Each motor of a spraying drone stands on a flat box that holds its speed controller, and the joint between the box and its lid must keep out rain and spray while the box runs warm; with six motors an aircraft, 12,000 seals are needed a year. With the origin under the motor's axis, the box's rim runs from x = -83 to 46 mm and y = -30 to 30 mm with 6 mm corners, its walls are 1.6 mm thick, and the lid is held 2.0 mm above the rim by round metal pads, 6.8 mm across at x and y = ±25 and 5 mm across at x = -77, y = ±24. A round connector with an 18 mm grommet passes down through the joint at x = -38.5, y = 0.

The pads fix the gap at 2.0 mm, so the thickness of the seal sets its squeeze. I take 2.5 mm sheet, which is pressed by 0.5 mm, or 20 %. The screws clamp metal and can't crush it.

Silicone keeps its spring when warm and wet. A flat ring needs no mould, so it is cut from sheet on a steel-rule die.

The outline follows the box. Six holes fit round the pads and also locate the gasket while the lid goes on. The 1.6 mm wall alone would be too narrow a strip to handle, and the pads stand wholly inside it. So the window is smaller than the box: x = -71 to 41 and y = -19 to 19, with 4 mm corners. That leaves 2.6 mm of rubber on the inner side of the large holes and 3.5 mm beside the small ones, and the connector passes freely. The thinnest place is 1.6 mm, outside the large holes.

The part in build123d (millimetres):

```python
"""Lid gasket."""

from build123d import *

BOX_IN = -83
BOX_OUT = 46
BOX_W = 60
BOX_R = 6
GASKET_T = 2.5
GASKET_WINDOW = (-71, 41, -19, 19)
GASKET_WINDOW_R = 4
MOTOR_SCREWS = [(x, y) for x in (-25, 25) for y in (-25, 25)]
LID_SCREWS = [(-77, -24), (-77, 24)]


def rect(x0, x1, y0, y1):
    return [(x0, y0), (x1, y0), (x1, y1), (x0, y1)]


def outline(points, plane=Plane.XY):
    return plane * Face(Wire.make_polygon(points if area(points) > 0 else points[::-1]))


def area(points):
    return sum(a[0] * b[1] - a[1] * b[0] for a, b in zip(points, [*points[1:], points[0]])) / 2


def rounded(x0, x1, y0, y1, r, z=0):
    face = outline(rect(x0, x1, y0, y1), Plane.XY.offset(z))
    return face.fillet_2d(r, face.vertices())


LID_PADS = [*[(at, 6.8) for at in MOTOR_SCREWS], *[(at, 5) for at in LID_SCREWS]]  # the screws clamp metal, and the gasket is squeezed 20%


def lid_sketch(holes):
    with BuildSketch() as lid:
        add(rounded(BOX_IN, BOX_OUT, -BOX_W / 2, BOX_W / 2, BOX_R))
        for at, d in holes:
            with Locations(at):
                Circle(d / 2, mode=Mode.SUBTRACT)
    return lid.sketch


with BuildPart() as gasket:
    extrude(lid_sketch(LID_PADS), GASKET_T)
    extrude(rounded(*GASKET_WINDOW, GASKET_WINDOW_R), GASKET_T, mode=Mode.SUBTRACT)

result = gasket.part
```
